A service window in the side of a rotary table needs a lid that keeps weld spatter and grinding dust off the coupling inside. Fitters take it off only to change the motor.

The window is 30 × 12 mm with round ends. It opens in the flat floor of a recess, 58 × 14 mm, also round-ended, cut across a body of 126 mm diameter. The floor is 54 mm from the body's axis. Two M5 threads, 8 mm deep, lie 46 mm apart on the recess's centre line, one on each side of the window.

The lid should not stand out of the body where it can catch. There is no pressure and at most a trace of oil behind it, and it carries no load. 300 are wanted a year.

A flat plate is enough, since the recess has a flat floor and nothing presses on the lid. It is laser cut from DC01 sheet, tumbled to take off the edge, and painted.

The body's curve sets the thickness. At the ends of the recess, 29 mm from its middle, the body stands only √(63² − 29²) − 54 = 1.9 mm above the floor. Sheet of 1.52 mm stays below that; only the rounded screw heads stand out, by some 0.6 mm.

The outline is 57.4 × 13.4 mm, 0.3 mm smaller than the recess all round, to leave room for paint. It covers the window by 0.7 mm along its sides and far more at its ends, which stops spatter and coarse dust but is no seal. Two 5.5 mm holes, 46 mm apart, take the M5 screws.

The model, in CadQuery:

```python
"""Access cover."""

import cadquery as cq

CLEARANCE = {3: 3.4, 5: 5.5, 6: 6.6, 8: 9}  # ISO 273
SLOT_W = 14
SLOT_L = 58
LID_T, LID_PLAY, LID_PITCH, LID_M = 1.52, 0.6, 46, 5

LID_HOLES = [(LID_PITCH / 2, 0), (-LID_PITCH / 2, 0)]

lid = (
    cq.Workplane("XY")
    .slot2D(SLOT_L - LID_PLAY, SLOT_W - LID_PLAY)
    .pushPoints(LID_HOLES)
    .circle(CLEARANCE[LID_M] / 2)
    .extrude(LID_T)
)

result = lid
```
